- Keeps a battery pack from rattling under its metal holder in a robot car.
- Datum: the pack's top, five round cells of 14.6 mm side by side, 73 mm across in all and 51 long.
- The holder's flat underside lies 4 mm above the datum. It is 24 mm wide and runs 72 mm across the cells.
- The pack weighs 140 g. The car gets knocked, and is turned over for repair.
- The pad must stay with the holder when that is lifted off.
- Dry, 10 to 35 °C, a little warmer while charging.
- 2,000 a year.

The gap is 4 mm, and cells and folded metal both vary, so the filler has to be springy. I use 6 mm self-adhesive foam, squeezed by 2 mm. It still presses if the gap grows by a millimetre, and it beds into the valleys between the round cells.

The outline is 64 x 20 mm. That reaches all five cells and stays 2 mm inside the holder's long edges and 4 mm inside its ends, so it keeps off the bends. The corners are rounded to 2 mm, which makes them less likely to peel. The adhesive side goes on the holder, so the pad comes away with it.

A plain outline in sheet foam suits a steel-rule die. How much squeeze is left after years of pressure depends on the foam and has to be checked.

The part in build123d (millimetres):

```python
"""Battery pad, drawn unsqueezed; y runs across the cells.

z = 6 is the adhesive face, on the holder. The pack's top then lies at z = 2, and squeezes the foam from z = 0 up to there.
"""

from build123d import *

PAD = (20, 64, 6)
PAD_CORNER_R = 2

with BuildPart() as pad:
    with BuildSketch():
        RectangleRounded(*PAD[:2], PAD_CORNER_R)
    extrude(amount=PAD[2])

result = pad.part
```
